Design the outer body of the clockwise propeller blade for a spraying drone. Four go on each aircraft, 1,200 a year.

The datum is the blade's bolt, 34 mm from the rotor axis. A finished core of PPS-GF40 becomes the inside of the blade. It reaches 340 mm out and has a round root of 17 mm radius, 4.4 mm thick. It is closed round a bronze eye of 15 mm outside diameter and 13 mm height. Pips of 3 mm diameter run from it to both faces of the blade and hold it in the mould. They stand 130 and 300 mm out, and 9 and 10 mm from the long axis through the bolt, toward the leading edge. What is left of its gate, at most 2.4 mm wide and 1.8 mm high, reaches 17.8 mm from the bolt on the side away from the tip. Washers 26 mm across bear on both ends of the eye and on the root around it. A post stands 21.5 mm from the bolt, and the blade must swing past it to fold. The tip may reach 520 mm from the bolt.

Hover is at 2,900 rpm with 86 N per blade, full throttle at 4,050 rpm with 160 N. The whole blade should weigh about 0.19 kg. It runs warm and wet.

I mould the body over the core in the same PPS-GF40, so that both shrink alike and stay stiff when warm and wet. With the core inside, the 13 mm root has only about 4.3 mm of new resin on each side, which fills without voids. The skin closes round the eye itself, so it doesn't hang on its bond to the core.

The root is 13 mm thick under the washers and thins toward its rim. At just over 20 mm radius it clears the post. It runs without a step into an oval neck, because spin pulls with about 6.6 kN and a step would concentrate that.

The tip lies 470 mm from the bolt. The chord is 74 mm at its widest, which is 70 mm seen from above, and 24 mm at the tip. The pitch falls from 19 to 8 degrees, since the outer sections move faster. Thickness drops to 2.2 mm at the tip, and beyond the neck each section is thickest near its nose, to keep the blade from twisting.

The model, in CadQuery:

```python
"""Blade CW."""

import math
import cadquery as cq

ROOT_R = 20
ROOT_T = 13
ROOT_FLAT, ROOT_RIM = 14, 9  # radius of the washers' seat, and the thickness that the root falls to at its rim
EYE_D = 15
BLADE_NECK = (2, ROOT_R, -ROOT_R, 0, ROOT_T - 1, 1)
BLADE_ROWS = [(20, 19, -20, 3, 12, 1), (40, 19, -25, 11, 11.2, 0.5), (62, 21, -36, 17, 10, 0.1), (90, 24, -46, 19, 9.2, 0), (130, 25, -45, 17, 8.6, 0),
              (185, 25, -40, 14.5, 7.6, 0), (255, 23, -35, 12, 6.4, 0), (330, 20, -29, 10.5, 5, 0), (408, 16, -21, 9, 3.4, 0), (470, 11, -13, 8, 2.2, 0)]
BLADE_EDGE, BLADE_CHORD = 0.8, [(t, 1) for t in (0, 0.04, 0.14, 0.32, 0.55, 0.78, 0.93, 1)]  # places along the chord, and the share of the thickness there
CORE_CHORD, CORE_END = [(0.08, 0.22), (0.14, 0.36), (0.22, 0.41), (0.32, 0.42), (0.45, 0.4), (0.6, 0.34)], 340
CORE_R, CORE_T, CORE_PIPS, CORE_PIP_D = 17, 4.4, [(130, 9), (300, 10)], 3
GATE_W, CORE_STUB = 2.2, 0.8


def tan(angle):
    return math.tan(math.radians(angle))


def turned(points):
    """The half section (r, z), revolved about z."""
    return cq.Workplane("XZ").polyline(points).close().revolve(360, (0, 0, 0), (0, 1, 0))


def aerofoil(row, hand, part, chord=BLADE_CHORD):
    """Points of a section from its leading edge back: part is 1 for the top, -1 for the underside, 0 for the camber line.
    It is thickest at a fifth of its chord, so that its weight lies close behind the lift: the blade twists about 1 degree at 4,050 rpm and, warm and wet, would flutter at 5,200."""
    x, lead, trail, pitch, thick, oval = row
    points = []
    for t, share in chord:
        if chord is CORE_CHORD:  # in the neck the core reaches further back, and stays as thin as a shot allows
            t, share = t + 0.55 * oval * (t - chord[0][0]), min(share * (1 + 0.5 * oval), (CORE_T - 0.4) / thick)
        y, belly = lead + (trail - lead) * t, (1 - oval) * 3.5 * math.sqrt(t) * (1 - t) ** 2 + oval * (1 - abs(2 * t - 1) ** 2.5) ** 0.5
        camber = 0.008 * pitch * (lead - trail) * t * (1 - t)
        points.append(cq.Vector(x, hand * y, y * tan(pitch) + camber + part * share * (BLADE_EDGE + (thick - BLADE_EDGE) * belly) / 2))
    return points


def blade_loft(hand, chord):
    sections = []
    for row in (BLADE_NECK, *BLADE_ROWS):
        top, under = aerofoil(row, hand, 1, chord), aerofoil(row, hand, -1, chord)
        spacing = list(range(len(top)))
        sections.append(cq.Wire.assembleEdges([
            cq.Edge.makeSpline(top, parameters=spacing),
            cq.Edge.makeLine(top[-1], under[-1]),
            cq.Edge.makeSpline(under[::-1], parameters=spacing),
            cq.Edge.makeLine(under[0], top[0]),
        ]))
    return cq.Workplane(obj=cq.Solid.makeLoft(sections))


def root_profile(r, thick):
    return [(r - 0.6, thick / 2), (r + 0.6, BLADE_EDGE), (r + 0.6, -BLADE_EDGE), (r - 0.6, -thick / 2)]


def blade_body(hand):
    """The whole blade; hand 1 turns counter-clockwise. Its neck is as wide and as thick as its root, and runs into it without a step.
    Full throttle pulls with 6.6 kN: under 60 MPa beside the eye and about 35 in the neck, where the warm resin bears 140."""
    root = turned([(0, ROOT_T / 2), (ROOT_FLAT, ROOT_T / 2), *root_profile(ROOT_R, ROOT_RIM), (ROOT_FLAT, -ROOT_T / 2), (0, -ROOT_T / 2)])
    return blade_loft(hand, BLADE_CHORD).union(root)


def core_room(hand):
    """The core, with the eye and its pips running on through the skin; they hold it in the second mould."""
    tip = cq.Workplane("YZ", origin=(CORE_END, 0, 0)).rect(200, 200).extrude(200)
    collar = [(0, ROOT_T), (EYE_D / 2, ROOT_T), (EYE_D / 2, CORE_T / 2)]
    root = turned([*collar, *root_profile(CORE_R, CORE_T), *((r, -z) for r, z in reversed(collar))])
    pips = (
        cq.Workplane("XY")
        .pushPoints([(x, hand * y) for x, y in CORE_PIPS])
        .circle(CORE_PIP_D / 2)
        .extrude(ROOT_T, both=True)
    )
    return blade_loft(hand, CORE_CHORD).cut(tip).union(root).union(pips)


def gate_stub():
    """What is left on the core where its gate is cut off."""
    return (
        cq.Workplane("XY")
        .box(CORE_STUB, GATE_W + 0.2, 2 * (BLADE_EDGE + 0.1))
        .translate((-CORE_R - CORE_STUB / 2, 0, 0))
    )


hand = -1

result = blade_body(hand).cut(core_room(hand)).cut(gate_stub())
```
